The right front wheel of a tracked pool robot takes torque from its track and turns the brush axle. Datum: the track's inner edge, measured outward along the axle.

- Track: rubbery, 35 mm wide, inner face at 43.8 mm radius. Its inner teeth are 3 mm high, 3.9 mm wide at the root and lie from 8 to 27 mm; 32 fit round the wheel.
- The track must not wander off sideways.
- Axle: 10 mm round up to 6 mm, then with two flats 7 mm apart up to 24.7 mm. An M5 screw with a 15 mm washer clamps the wheel at 25 mm.
- A cap 20 mm across covers the screw. Its two barbs are 4.4 mm wide and stand 0.5 mm proud.
- The chassis ends 3.5 mm inboard. Round the axle, a boss 19 mm across ends 2.1 mm inboard, and the bush in it 0.6 mm.
- Torque: up to 5.5 N m at stall.
- Sandy, chlorinated water. One per robot, 20,000 a year.

Grit and water rule out a smooth friction drum, so the wheel meshes with the track. Its 32 ribs are 2.6 mm wide and leave grooves of 6 mm, so a stretched track still enters.

Guidance is split in two. A rim inboard, 3 mm high, holds the track's edge with 0.5 mm of play. A small stop in each groove, from 27.5 mm outward, meets the ends of the teeth.

The hub's bore is round for 6 mm and then has two flats. The step between them rests on the axle's, and the washer clamps the wheel against it. The bore narrows from both ends to a waist, because two mould pins meet there. At the waist the flats are 7.1 mm apart.

Eight 2 mm spokes join hub and drum, which keeps the section thin and even. I choose injection-moulded acetal: it wears well when wet and hardly swells. Two windows in the recess take the cap's barbs.

CAD program (FreeCAD, mm):

```python
"""Front wheel."""

import math
import FreeCAD as App
import Part
from FreeCAD import Vector

WALL = 2.5
DRAFT = 0.6
ROOT = 1.2
RIB_ROOT = 0.5
WHEELBASE = 250
FRONT_RIBS, REAR_RIBS, TRACK_TEETH = 32, 36, 90
TRACK_PITCH = 2 * WHEELBASE / (TRACK_TEETH - (FRONT_RIBS + REAR_RIBS) / 2)
TRACK_WIDTH = 35
BAND = 3.4
TOOTH_MARGIN = 8
FRONT_R = FRONT_RIBS * TRACK_PITCH / math.tau - BAND / 2
WHEEL_WIDTH, WHEEL_LIP, RECESS_D, RECESS_Z = 36, 3.5, 20, 25
RIM_Z, RIM_HIGH, TRACK_PLAY = -2.5, 3, 0.5  # the wheels' inner rim
RIB_HIGH = 3.3
RIB_WIDE = 2.6
DRUM_WALL = 2.2
FRONT_KEY_Z = 6
BARB, BARB_WIDE, BARB_Z, BARB_TURN = 0.5, 4.4, 1.9, 22.5  # of the hub caps
AXLE = 10
AXLE_FLAT = 3.5


def lean(height, angle=DRAFT):
    return height * math.tan(math.radians(angle))


def post(d, start, end):
    """A round post on the z axis, d across at its start, that narrows by the draft."""
    height = abs(end - start)
    return Part.makeCone(d / 2, d / 2 - lean(height), height, Vector(0, 0, start), Vector(0, 0, end - start))


def block(x, half, start, end):
    """A block between two x, half as wide to either side in y, from z start to end; it narrows by the draft."""
    inset = lean(abs(end - start))
    low = (x[0], x[1], half)
    high = (x[0] + inset, x[1] - inset, half - inset)
    if end < start:
        start, end, low, high = end, start, high, low
    wedge = Part.makeWedge(low[0], start, -low[2], -high[2], high[0], low[1], end, low[2], high[2], high[1])
    return wedge.rotated(Vector(0, 0, 0), Vector(1, 0, 0), 90)


def turned(corners):
    """A solid of revolution about z from (r, z) or (r, z, radius) corners."""
    points = [Vector(c[0], 0, c[1]) for c in corners]
    bends = []
    for i, corner in enumerate(points):
        if len(corners[i]) == 2:
            bends.append([corner])
            continue
        radius = corners[i][2]
        before = (points[i - 1] - corner).normalize()
        after = (points[(i + 1) % len(points)] - corner).normalize()
        half = before.getAngle(after) / 2
        reach = radius / math.tan(half)
        middle = corner + (before + after).normalize() * (radius / math.sin(half) - radius)
        bends.append([corner + before * reach, middle, corner + after * reach])
    edges = []
    for i, bend in enumerate(bends):
        if len(bend) == 3:
            edges.append(Part.Arc(*bend).toShape())
        edges.append(Part.LineSegment(bend[-1], bends[(i + 1) % len(bends)][0]).toShape())
    return Part.Face(Part.Wire(edges)).revolve(Vector(0, 0, 0), Vector(0, 0, 1), 360)


def two_flats(d, flat, start, end):
    """A round with a flat that far from its centre on either side in y; it narrows by the draft."""
    turned_post = post(d, start, end).rotated(Vector(0, 0, 0), Vector(0, 0, 1), 90)
    return turned_post.common(block((-d, d), flat, start, end))


def around(solid, count, start=0):
    return [solid.rotated(Vector(0, 0, 0), Vector(0, 0, 1), start + 360 * k / count) for k in range(count)]


LIP_FOOT_Z = WHEEL_WIDTH - WHEEL_LIP


def rib_tips(r):
    """The (r, z) of the ribs' tips at the lip and at the inner rim."""
    return [(r - 0.15, LIP_FOOT_Z), (r - 0.15 + lean(LIP_FOOT_Z + TRACK_PLAY), -TRACK_PLAY)]


def drum_bore(r, z):
    return r - RIB_HIGH - DRUM_WALL + lean(WHEEL_WIDTH - 3 - z)


def wheel_rim(r, hub, hub_z):
    """The domed face, the lip, the drum and a hub of that diameter; z runs outward from the track's inner edge."""
    face, lip, drum, recess, floor = WHEEL_WIDTH, LIP_FOOT_Z, r - RIB_HIGH, RECESS_D / 2, RECESS_Z - WALL
    return turned([
        (0, RECESS_Z),
        (recess, RECESS_Z),
        (recess + 0.15, face + 1.5, 2),
        (17, face + 1.5, 40),
        (r - 5.5, face - 0.2),
        (r - 4.8, face - 0.8),
        (r - 4.1, face),
        (r - 0.25, face, 2.4),
        rib_tips(r)[0],
        (drum, lip),
        (drum - lean(lip - RIM_Z), RIM_Z),
        (drum_bore(r, RIM_Z), RIM_Z),
        (drum - DRUM_WALL, face - 3, ROOT),
        (17, face - 1.4, 40),
        (recess + 2.2, face - 1.4, ROOT),
        (recess + 2, floor, 0.8),
        (hub / 2, floor, ROOT),
        (hub / 2 - lean(floor - hub_z), hub_z),
        (0, hub_z),
    ])


def wheel_ribs(r, count):
    """The track drives the ribs, which also carry the inner rim. The track is guided between that rim and a stop in each groove, which meets its teeth."""
    top, (bore, z) = rib_tips(r)
    root, edge = r - RIB_HIGH - 1, [(r + RIM_HIGH, z - 0.4, 0.8), (r + RIM_HIGH, RIM_Z)]
    rib = block((root, r + 1), RIB_WIDE / 2, LIP_FOOT_Z, RIM_Z)
    rib = rib.common(turned([(0, LIP_FOOT_Z), top, (bore, z), *edge, (0, RIM_Z)]))
    stop = block((root, r - 0.8), 0.8, LIP_FOOT_Z, TRACK_WIDTH - TOOTH_MARGIN + TRACK_PLAY)
    return [*around(rib, count, 180 / count), *around(stop, count), turned([(bore, RIM_Z), (bore, z), *edge])]


def barb_windows():
    """Two windows at the foot of the recess take the hub cap's barbs."""
    r, half = RECESS_D / 2, BARB_WIDE / 2 + 0.4
    return around(block((r - 0.25, r + 3), half, RECESS_Z - WALL - 0.5, RECESS_Z + BARB_Z + BARB + 0.1), 2, BARB_TURN)


KEY_WAIST_Z = (FRONT_KEY_Z + RECESS_Z) / 2


def keyed_bore(end):
    """It fits an end of the front axle."""
    return [post(AXLE + 0.45, 0, FRONT_KEY_Z), *(two_flats(AXLE + 0.3, AXLE_FLAT + 0.15, z, KEY_WAIST_Z) for z in (FRONT_KEY_Z, end))]


def spoke_corners(wheel):
    """The edges in which the spokes' sides meet the rim and the hub."""
    sides = [f for f in wheel.Faces if isinstance(f.Surface, Part.Plane) and abs(f.Surface.Axis.z) < 0.5]
    return [e for f in sides for e in f.Edges if e.BoundBox.ZMax > FRONT_KEY_Z + 0.1]


def make_front_wheel():
    spoke = block((6, FRONT_R - RIB_HIGH - 1), 1, WHEEL_WIDTH - 1, FRONT_KEY_Z)
    spoke = spoke.cut(Part.makeCylinder(RECESS_D / 2 + 1, 50 - (RECESS_Z - 1), Vector(0, 0, RECESS_Z - 1)))
    wheel = wheel_rim(FRONT_R, AXLE + 5.4, 0)  # hub and spokes
    wheel = wheel.multiFuse(around(spoke, 8)).removeSplitter()
    wheel = wheel.makeFillet(RIB_ROOT, spoke_corners(wheel))
    wheel = wheel.multiFuse(wheel_ribs(FRONT_R, FRONT_RIBS)).removeSplitter()
    wheel = wheel.cut(keyed_bore(RECESS_Z))
    wheel = wheel.cut(barb_windows())
    return wheel.removeSplitter()


result = make_front_wheel()
Part.show(result)
```
